A person standing in front of a field machine must be able to stop it. This part carries a stop button on the left body's rounded nose.

Heights are from the underside of the nose's floor plate, depths from the nose's foremost point.
- The nose is a half round of 150 mm radius, under a 1.2 mm cover.
- Its flat top is at 248.5 mm. Top and floor each take an M6 screw on the centre line, 28 mm back.
- The button faces forward at 136 mm. It needs a 22.3 mm hole and 47 mm behind the panel.
- The cover has an opening 40 wide and 48 high behind the button.
- Passing crop and knees bump it.
- Removable for wiring. 60 a year.

A round nose offers no flat face for a button, but its top and floor are flat, so the box hangs on those. It is 2 mm DC01, laser-cut and folded: a flat front 80 mm wide, with a tab over the top and another under the floor. One screw through each tab releases it.

The front stands 30 mm ahead of the nose. The button needs 47 mm, and the last 17 mm pass through the cover's opening, which keeps the box shallow where people brush past.

Side flanges 30 mm deep stiffen the front and shield the contacts. The tabs are 72 mm wide, 4 mm short of each side, and the flanges stop 4 mm short of floor and top level. So the four folds never meet at a corner.

The part in build123d (millimetres):

```python
"""Left button box.

x runs rearward from the box's face, so the nose's foremost point is at x = 30.
z runs up from the furrow, so the underside of the nose's floor plate is at z = 334.
"""

import math
from build123d import *

X, Y, Z = Vector(1, 0, 0), Vector(0, 1, 0), Vector(0, 0, 1)
BASE = (Align.CENTER, Align.CENTER, Align.MIN)
LEFT, RIGHT = -1, 1


def sin(angle):
    return math.sin(math.radians(angle))


def tan(angle):
    return math.tan(math.radians(angle))


CLEAR = {4: 4.5, 5: 5.5, 6: 6.6, 8: 9, 10: 11, 12: 13.5}
BUTTON_HOLE = 22.3
SILL = {LEFT: 340, RIGHT: 295}  # underside of the lower rails
DECK = {LEFT: 580, RIGHT: 765}  # top of the upper rails
FLOOR_T = 6
CAP_T = 2.5
BOX_W, BOX_DEPTH, BOX_T, BOX_SCREW = 80, 30, 2, 28
BUTTON_Z = {LEFT: 470, RIGHT: 570}


def at(origin, along=Z, across=None):
    """A place whose z points along, and whose x points across."""
    along = Vector(along).normalized()
    return Location(Plane(origin, x_dir=across or (Y if abs(along.X) > 0.99 else X), z_dir=along))


def outline(*corners):
    """A face through corners (x, y) or (x, y, radius)."""
    edges, ends = [], []
    for before, corner, after in zip(corners[-1:] + corners[:-1], corners, corners[1:] + corners[:1]):
        p, r = Vector(*corner[:2]), corner[2] if len(corner) > 2 else 0
        a, b = (Vector(*before[:2]) - p).normalized(), (Vector(*after[:2]) - p).normalized()
        half = a.get_angle(b) / 2
        ends.append((p + a * (r / tan(half)), p + b * (r / tan(half))) if r else (p, p))
        if r:
            edges.append(Edge.make_three_point_arc(ends[-1][0], p + (a + b).normalized() * (r / sin(half) - r), ends[-1][1]))
    edges += [Edge.make_line(p[1], q[0]) for p, q in zip(ends, ends[1:] + ends[:1]) if (p[1] - q[0]).length > 1e-6]
    face = Face(Wire(edges))
    return face if face.normal_at().Z > 0 else -face


def strip(t, r, *line):
    """The section of a sheet folded along its middle line, with inside radius r, or with the radius that a corner (x, y, radius) names."""
    points, radii = [Vector(*p[:2]) for p in line], [p[2] if len(p) > 2 else r for p in line]
    normals = [Z.cross(b - a).normalized() for a, b in zip(points, points[1:])]
    sides = []
    for side in (1, -1):
        corners = []
        for p, radius, a, b in zip(points, radii, normals[:1] + normals, normals + normals[-1:]):
            q, turn = p + (a + b) * (side * t / 2 / (1 + a.dot(b))), a.cross(b).Z * side
            corners.append((q.X, q.Y, 0 if abs(turn) < 1e-9 else radius if turn > 0 else radius + t))
        sides += corners[::side]
    return outline(*sides)


def bore(d, start, along, depth):
    """Cuts a hole in the part that is being built."""
    with Locations(at(start, along)):
        Cylinder(d / 2, depth, align=BASE, mode=Mode.SUBTRACT)


def prism(face, plane, amount, mode=Mode.ADD):
    """Extrudes a face from a plane, in the part that is being built."""
    extrude(plane * face, amount, dir=plane.z_dir, mode=mode)


s = LEFT

t, half, low, high, screw = BOX_T, BOX_W / 2, SILL[s] - FLOOR_T, DECK[s] + CAP_T, BOX_DEPTH + BOX_SCREW
with BuildPart() as box:
    prism(strip(t, t, (BOX_DEPTH, t / 2 - half), (t / 2, t / 2 - half), (t / 2, half - t / 2), (BOX_DEPTH, half - t / 2)), Plane.XY.offset(low + 2 * t), high - low - 4 * t)
    prism(strip(t, t, (screw + 13, low - t / 2), (t / 2, low - t / 2), (t / 2, high + t / 2), (screw + 13, high + t / 2)), Plane.XZ.offset(2 * t - half), BOX_W - 4 * t)
    bore(CLEAR[6], (screw, 0, low - t), Z, high)
    bore(BUTTON_HOLE, (0, 0, BUTTON_Z[s]), X, t)

result = box.part
```
